This piece closes the rod end of a 25.4 mm bore air cylinder, passes air in and out, and ties the cylinder to the slide's body. Taking the body's seat as datum: below it is a 19.05 mm hole through a 25 mm floor, from which four #8-32 screws on a 26 mm square rise 8.4 mm; above, four #8-32 tie rods on the same axes reach down 9.6 mm and clamp a 35 mm square cushion block, which has a 19.05 mm recess 3.7 mm deep, widened to 23.2 mm over its first 1.2 mm for an 18.5 x 1.5 mm O-ring that seals the joint, and a 1.6 mm pin standing out 1.7 mm, 11 mm from the axis toward the port and, seen from the port, 9 mm to the left. A 7.94 mm rod runs through on the axis, in a bush 14.29 x 9.5 mm with a wiper 14.29 x 3.2 mm and a U-cup 12.7 x 3.2 mm. Air at up to 10 bar comes through a 1/8 NPT port on one side; 1,000 are needed yearly.

I mill it from 35 mm square 6061-T6 bar, to match the block above.

Screws and tie rods share four tapped holes. Together they need 8.4 + 9.6 = 18 mm, so a 19 mm height keeps their ends 1 mm apart.

A 19 mm nose, 10.5 mm long, centres the head in the body, and a 3 mm pilot of the same diameter centres the block. The nose also gives length for the bearing. Wiper, bush and U-cup sit one behind the other, and their seats are bored from the nose in one set-up so that they share an axis.

Above the U-cup a lip with an 11.2 mm hole, 1.5 mm thick, holds the seal but leaves room to hook a worn one out from the chamber. Bush and wiper then stay in.

The 12.5 mm chamber meets the port, whose axis is 6.5 mm below the joint. A small drilled socket takes the pin and sets which way the block faces.

CAD program (OpenSCAD, mm):

```openscad
// Front head. It stands on the pocket's floor at z = 0, with its nose below.

$fn = 96;
eps = 0.01;

INCH = 25.4;
DRILL_POINT = 140;  // carbide drills
NO_8_D = 4.17;
NPT_GAUGE_D = 10.24;  // 1/8-27 NPT: major diameter at the port's face, and its taper, 1 in 16
NPT_TAPER = 16;
PORT_THREAD_DEPTH = 10;  // a short-projection taper tap then has its gauge plane at the face
EIGHTH_NPT_D = round((NPT_GAUGE_D - PORT_THREAD_DEPTH / 2 / NPT_TAPER) * 10) / 10;
EIGHTH_NPT_DRILL = round(11 / 32 * INCH * 1000) / 1000;
EDGE = 0.3;  // broken edges
MOUTH = 0.4;  // lead-in at the mouths of holes
END_W = 35;
END_CORNER = 1;
HEAD_H = 19;
TIE_PITCH = 26;
PORT_OFFSET = 6.5;  // from the cushion block
CHAMBER_D = 12.5;
PILOT_D = 19;
PILOT_H = 3;
NOSE_L = 10.5;  // centres the cylinder in the body
ROD_THROAT_D = 11.2;  // a worn rod seal is hooked out over this lip, and the bush stays
ROD_THROAT_L = 1.5;
NEEDLE_Y = 7;
PIN_DEPTH = 6.5;
PIN_OFFSET = 2;
PIN_SOCKET_D = 2;
PIN_SOCKET_DEPTH = 2.2;
TIE_D = 4.76;
CUP_GROOVE_W = 4;
ROD_CUP_OD = 12.7;
ROD_BUSH_OD = 14.29;
ROD_BUSH_L = 9.5;
WIPER_H = 3.2;
TIES = [for (p = [[-1, -1], [1, -1], [1, 1], [-1, 1]]) p * TIE_PITCH / 2];
ROD_BUSH_SEAT = ROD_BUSH_L + WIPER_H + EDGE;  // depths from the end of the head's nose
ROD_CUP_SEAT = ROD_BUSH_SEAT + CUP_GROOVE_W;
PIN_X = PIN_DEPTH - END_W / 2;
PIN_Y = NEEDLE_Y + PIN_OFFSET;
TIE_CONE = (TIE_D - NO_8_D) / 2;

function point_length(d) = d / 2 / tan(DRILL_POINT / 2);

// Holes open at z = 0 and go down.

// A blind hole with its drill point.
module drill(d, depth) {
    rotate_extrude()
        polygon([
            [0, -depth - point_length(d)],
            [d / 2, -depth],
            [d / 2, eps],
            [0, eps]
        ]);
}

// A flat-bottomed hole, with a chamfer at its mouth.
module bore(d, depth, mouth = 0) {
    translate([0, 0, -depth])
        cylinder(d = d, h = depth + eps);
    if (mouth > 0)
        countersink(d, mouth);
}

module countersink(d, mouth = MOUTH) {
    translate([0, 0, -mouth - eps])
        cylinder(r1 = d / 2 - eps, r2 = d / 2 + mouth + eps, h = mouth + 2 * eps);
}

module underside(z = 0) {
    translate([0, 0, z])
        rotate([180, 0, 0])
            children();
}

// The head's square blank, with its edges broken.
module square_end(height) {
    module layer(inset) {
        translate([0, 0, EDGE - inset])
            linear_extrude(height - 2 * (EDGE - inset))
                offset(r = END_CORNER - EDGE + inset)
                    square(END_W - 2 * END_CORNER, center = true);
    }
    hull() {
        layer(0 + EDGE - EDGE);
        translate([0, 0, EDGE])
            linear_extrude(height - 2 * EDGE)
                offset(r = END_CORNER)
                    square(END_W - 2 * END_CORNER, center = true);
        linear_extrude(height)
            offset(r = END_CORNER - EDGE)
                square(END_W - 2 * END_CORNER, center = true);
    }
}

// The round pilot and nose, with their rims broken.
module pilot() {
    length = NOSE_L + HEAD_H + PILOT_H;
    translate([0, 0, -NOSE_L])
        hull() {
            cylinder(d = PILOT_D - 2 * EDGE, h = length);
            translate([0, 0, EDGE])
                cylinder(d = PILOT_D, h = length - 2 * EDGE);
        }
}

// A 1/8-27 NPT port to ASME B1.20.1 in the -x face; its tap drill runs on into the chamber on the axis.
module port(z) {
    translate([-END_W / 2, 0, z])
        rotate([90, 0, -90]) {
            bore(EIGHTH_NPT_DRILL, END_W / 2);
            bore(EIGHTH_NPT_D, PORT_THREAD_DEPTH, EDGE);
        }
}

module pin_socket() {
    drill(PIN_SOCKET_D, PIN_SOCKET_DEPTH);
    countersink(PIN_SOCKET_D, EDGE);
}

difference() {
    union() {
        square_end(HEAD_H);
        pilot();
    }
    underside(-NOSE_L) {
        bore(ROD_BUSH_OD, ROD_BUSH_SEAT, MOUTH);
        bore(ROD_CUP_OD, ROD_CUP_SEAT);
        bore(ROD_THROAT_D, ROD_CUP_SEAT + ROD_THROAT_L + eps);
        translate([0, 0, -ROD_BUSH_SEAT])
            countersink(ROD_CUP_OD, EDGE);
    }
    translate([0, 0, HEAD_H + PILOT_H])
        bore(CHAMBER_D, PILOT_H + HEAD_H + NOSE_L - ROD_CUP_SEAT - ROD_THROAT_L, EDGE);
    // cylinder screws from below, tie rods from above
    for (p = TIES)
        translate(p) {
            translate([0, 0, HEAD_H])
                bore(NO_8_D, HEAD_H + eps, TIE_CONE);
            underside()
                countersink(NO_8_D, TIE_CONE);
        }
    translate([PIN_X, PIN_Y, HEAD_H])
        pin_socket();
    port(HEAD_H - PORT_OFFSET);
}
```
